- Retains a pair of angular contact bearings that take the thrust of a vertical ball screw in a tool lift.
- Datum: screw axis; z = 0 at the top of the bearings' outer rings.
- Bearings: 8 x 22 x 7 mm. The outer ring's flat upper face runs from 18.5 to 21.4 mm diameter, inside a 0.3 mm chamfer. The inner ring turns with the screw.
- Housing: aluminium, 42 x 32 mm, top at z = −0.3, with M3 threads 6 mm deep at (±16, ±11).
- A lock nut turns with the screw: 14 mm hexagon from z = 1 to 6. A coupling begins at z = 13.
- Thrust is upwards on this part: 200 N in work, 360 N held, 1080 N if the drive stalls at peak torque.
- Dry, with some lint. 400 a year.

The cap must press on the outer rings and touch nothing that turns. Its 19 mm hole clears the nut, which is 16.2 mm over its corners, by 1.4 mm all round. It still bears on a 1.2 mm wide ring of the bearing's face.

The rings stand 0.3 mm out of the housing, so a plain flat cap bears on them alone and needs no machined step. That makes it a laser-cut blank of 3 mm S700MC, 42 x 31, with 3 mm corners and four 3.4 mm holes, zinc plated.

The weakest section is beside the hole, where 12 mm of width remains. Treat it as a beam between the screws, with the load spread round the ring: each half pushes with 180 N, 9.5 mm from its screws. At 360 N that gives 180 × 9.5 / 18 = 95 MPa.

At 1080 N the same sum gives 285 MPa, which would bend mild steel S235 with its 235 MPa yield. The cap is therefore S700MC, a high-strength sheet that yields at 700 MPa, and a stalled drive leaves it straight.

The screws load the cap as well, because its corners hang over the 0.3 mm gap. By the same sum it yields at 2,650 N, which is 663 N a screw, where S235 would yield at 223 N. An M3 screw at the usual 1 N m pulls about 1,700 N, so ordinary tightening bends even this cap. Tighten each screw to only 0.25 N m, with medium threadlocker: the four together then pull about 1,700 N, which holds the rings against the 1080 N of a stall and stresses the cap to 450 MPa.

CAD program (build123d, mm):

```python
"""Thrust cap. The screw axis is at x = 0, y = -64; the cap's underside, z = 0 in the brief, is at z = 243."""

import math
from build123d import *

CLEAR = {3: 3.4, 4: 4.5, 5: 5.5, 6: 6.6, 8: 9, 10: 11, 12: 13.5}
SCREW_Y = -64
THRUST_TOP = 243
THRUST_CAP_T = 3  # S700MC; a stalled drive would bend S235. Its screws get 0.25 N m
THRUST_CAP_SCREWS = [(x, SCREW_Y + y) for x in (-16, 16) for y in (-11, 11)]
WAY = {"x": Vector(1, 0, 0), "y": Vector(0, 1, 0), "z": Vector(0, 0, 1)}
RIGHT = (1, 0, 0)
BACK = (0, 1, 0)
UP = (0, 0, 1)
ON_BASE = (Align.CENTER, Align.CENTER, Align.MIN)
CUT = Mode.SUBTRACT


def point(axis, level, uv):
    """The point at a level along an axis; uv are its other two coordinates, in the order x, y, z."""
    u, v = uv
    return {"x": (level, u, v), "y": (u, level, v), "z": (u, v, level)}[axis]


def pose(origin, z=UP, x=None):
    """A place whose z points the given way."""
    return Plane(origin, x_dir=x or (BACK if z[0] else RIGHT), z_dir=z).location


def on(way, level, points):
    """Places at the points of a face that looks the given way."""
    axis = "xyz"[[abs(c) for c in way].index(1)]
    return [pose(point(axis, level, uv), way) for uv in points]


def outline(points):
    """A polygon; a third number on a point is that corner's radius."""
    if sum(a[0] * b[1] - b[0] * a[1] for a, b in zip(points, points[1:] + points[:1])) < 0:
        points = points[::-1]
    with BuildSketch() as sketch:
        Polygon(*[p[:2] for p in points], align=None)
        for p in points:
            if len(p) > 2:
                fillet(sketch.vertices().sort_by_distance((*p[:2], 0))[0], p[2])
    return sketch.sketch


def oblong(u0, u1, v0, v1, r=0):
    return outline([(u, v, r) if r else (u, v) for u, v in ((u0, v0), (u1, v0), (u1, v1), (u0, v1))])


def prism(sketch, axis, a, b, mode=Mode.ADD):
    """A sketch extruded along an axis from level a to level b."""
    low = min(a, b)
    plane = {"x": Plane.YZ.offset(low), "y": Plane.XZ.offset(-low), "z": Plane.XY.offset(low)}[axis]
    extrude(plane * sketch, amount=abs(b - a), dir=WAY[axis], mode=mode)


def mouths(points, axis, a, b):
    return Locations(*on(tuple(WAY[axis] * math.copysign(1, b - a)), a, points))


def boss(d, points, axis, a, b, mode=Mode.ADD):
    with mouths(points, axis, a, b):
        Cylinder(d / 2, abs(b - a), align=ON_BASE, mode=mode)


def holes(d, points, axis, a, b):
    boss(d, points, axis, a, b, CUT)


with BuildPart() as cap:
    prism(oblong(-21, 21, SCREW_Y - 15.5, SCREW_Y + 15.5, 3), "z", THRUST_TOP, THRUST_TOP + THRUST_CAP_T)
    holes(19, [(0, SCREW_Y)], "z", THRUST_TOP, THRUST_TOP + THRUST_CAP_T)
    holes(CLEAR[3], THRUST_CAP_SCREWS, "z", THRUST_TOP, THRUST_TOP + THRUST_CAP_T)

result = cap.part
```
